The beam is the backbone of a tool magazine: its front carries a rail bed 977 mm long and 146 mm high on ten M6 screws, 30 mm above and below the middle line at 92, 302, 512, 722 and 932 mm from the left end, and its back is held to a grinder through three steel pads, parts of their own, 40 mm wide, 110 mm high and 15 mm thick, which are welded to it at 122, 487 and 852 mm; the grinder's M8 bolts screw into the pads from behind, 40 mm above and below, and their tips need room. Eight M8 screws at 52, 342, 632 and 922 mm, also 40 mm above and below, hang a cabinet on the back, and an M6 screw at 752 mm, 40 mm above, earths cabinet and beam; travel stops sit underneath at 350 and 834 mm, each on two M8 screws 19 mm and two 6 mm dowels 38 mm to either side, and small valves and brackets stand on top: a bracket on M6 screws at 672 and 686 mm, a valve block on M4 at 861.5 and 917.5 mm and a switch plate on M5 at 942 and 964 mm. The screws and dowels underneath and on top stand 25 mm from the back. It sees 340 N m of twist from the overhung load and 1.9 kN along its length at a stop, in oil mist, within 60 mm of depth and 170 mm of height; 40 are needed a year.

Twist from the overhung load rules, so I want a closed section: a 50 × 150 mm steel tube with 8 mm wall, sawn to 977 mm to match the bed. At 340 N m the shear is 340,000 / (2 × 42 × 142 × 7) = 4.1 MPa, so strength doesn't set the wall. Threads do: 8 mm gives an M8 screw a full diameter of engagement, and every neighbour but the pads can be screwed straight into the tube without inserts.

Structural tube isn't flat enough for a rail bed, and welding on the pads bends it a little more, so 1 mm is milled off the front after that. That leaves 7 mm for the ten M6 threads. Six 9 mm holes run right through at the grinder's bolts; they clear the bolt tips and also let long screws reach the pads' threads from the front, to hold the beam down while the pads are faced. While the front is milled, screws from behind hold it by the same threads. Dowel holes beside the stop screws take the twist of a stop. The threads are drilled and tapped in a jig, and paint keeps off the oil mist. The milled front, the pads' faces, the threads and the dowel holes are masked, so that the bed sits flat and the earth screw finds bare steel.

The model, in FreeCAD:

```python
"""Beam.

X counts from a point 452 from the left end, Y from the middle of the unmilled tube toward the back, Z up from the middle line.
Depths in the magazine, such as BED_Y and BEAM_MID, count from a plane 215 in front of Y = 0.
"""

import FreeCAD as App
import Part
from FreeCAD import Vector

CLEAR = {3: 3.4, 4: 4.5, 5: 5.5, 6: 6.6, 8: 9, 10: 11}
DOWEL_D = 6


def grid(xs, ys):
    return [(x, y) for y in ys for x in xs]


def shifted(points, x, y):
    return [(x + u, y + v) for u, v in points]


STROKE = 400
BED_FROM, BED_TO, BED_Y, BED_T = -452, 525, 173, 18
BED_HOLES = grid(range(-360, 500, 210), (-30, 30))
BEAM_D, BEAM_H, BEAM_WALL, BEAM_R, BEAM_FACED = 50, 150, 8, 12, 1  # the tube's front is milled flat for the bed
BEAM_Y = BED_Y + BED_T - BEAM_FACED
BEAM_MID, BEAM_TOP = BEAM_Y + BEAM_D / 2, BEAM_H / 2
WALL_SCREWS = grid((-400, -110, 180, 470), (-40, 40))
PAD_XS = (-330, 35, 400)
PAD_HOLES = [(0, -40), (0, 40)]
HOST_BOLTS = [p for x in PAD_XS for p in shifted(PAD_HOLES, x, 0)]
EARTH_AT = (300, 40)  # one screw earths cabinet and beam
LUG_X = -60
LUG_L = 40
STOP_FACES = (LUG_X - LUG_L / 2, LUG_X + LUG_L / 2 + STROKE)
STOP_SETBACK = 22
STOP_X = (STOP_FACES[0] - STOP_SETBACK, STOP_FACES[1] + STOP_SETBACK)
STOP_HOLES, STOP_DOWELS = [(-19, 0), (19, 0)], [(-38, 0), (38, 0)]  # the dowels take the 160 N m with which a stop twists its block
BRACKET_T, BRACKET_R, BRACKET_FOOT = 4, 4, 34
BRACKET_REACH = BRACKET_FOOT + BRACKET_R + BRACKET_T
FIXED_BRACKET_AT = (200, 207)
FIXED_BRACKET_HOLES = [(BEAM_MID - FIXED_BRACKET_AT[1], y) for y in (8, 22)]
VALVE_AT = (437.5, 212)
VALVE_HOLES = [(x, BEAM_MID - VALVE_AT[1]) for x in (-28, 28)]
SWITCH_PLATE_HOLES = [(490, BEAM_MID), (512, BEAM_MID)]


def bore(d, depth, point, way):
    """A plain hole from a point along way."""
    return Part.makeCylinder(d / 2, depth, Vector(*point), Vector(*way))


FIXED_BRACKET_SCREWS = [(FIXED_BRACKET_AT[0] + BRACKET_REACH - v, FIXED_BRACKET_AT[1] + u) for u, v in FIXED_BRACKET_HOLES]
STOP_SCREWS = [p for x in STOP_X for p in shifted(STOP_HOLES, x, BEAM_MID)]
BEAM_DOWELS = [p for x in STOP_X for p in shifted(STOP_DOWELS, x, 0)]
BEAM_THREADS = [*[(6, (x, BEAM_FACED - BEAM_D / 2, z), (0, 1, 0)) for x, z in BED_HOLES],
                *[(8, (x, BEAM_D / 2, z), (0, -1, 0)) for x, z in WALL_SCREWS],
                (6, (EARTH_AT[0], BEAM_D / 2, EARTH_AT[1]), (0, -1, 0)),
                *[(8, (x, 0, -BEAM_TOP), (0, 0, 1)) for x, _ in STOP_SCREWS],
                *[(6, (x, 0, BEAM_TOP), (0, 0, -1)) for x, _ in FIXED_BRACKET_SCREWS],
                *[(4, (VALVE_AT[0] + x, 0, BEAM_TOP), (0, 0, -1)) for x, _ in VALVE_HOLES],
                *[(5, (x, 0, BEAM_TOP), (0, 0, -1)) for x, _ in SWITCH_PLATE_HOLES]]


def rounded_bar(w, h, radius, x0, x1):
    """A bar along X, w along Y and h along Z, with its long edges rounded."""
    bar = Part.makeBox(x1 - x0, w, h, Vector(x0, -w / 2, -h / 2))
    return bar.makeFillet(radius, [e for e in bar.Edges if e.BoundBox.XLength > 1])


def tube(w, h, wall, radius, x0, x1):
    """A sawn length of rectangular tube along X, w along Y and h along Z."""
    outside = rounded_bar(w, h, radius, x0, x1)
    return outside.cut(rounded_bar(w - 2 * wall, h - 2 * wall, radius - wall, x0, x1))


def make_beam():
    blank = tube(BEAM_D, BEAM_H, BEAM_WALL, BEAM_R, BED_FROM, BED_TO)
    milled = Part.makeBox(BED_TO - BED_FROM + 2, BEAM_FACED + 1, BEAM_H + 2,
                          Vector(BED_FROM - 1, -BEAM_D / 2 - 1, -BEAM_TOP - 1))
    beam = blank.cut(milled)
    holes = [bore(size, BEAM_WALL + 1, point, way) for size, point, way in BEAM_THREADS]
    holes += [bore(DOWEL_D, BEAM_WALL + 1, (x, y, -BEAM_TOP), (0, 0, 1)) for x, y in BEAM_DOWELS]
    # for the screws that hold it while its pads are faced, and the tips of the grinder's bolts
    holes += [bore(CLEAR[8], BEAM_D, (x, -BEAM_D / 2, z), (0, 1, 0)) for x, z in HOST_BOLTS]
    return beam.cut(holes)


result = make_beam()
Part.show(result)
```
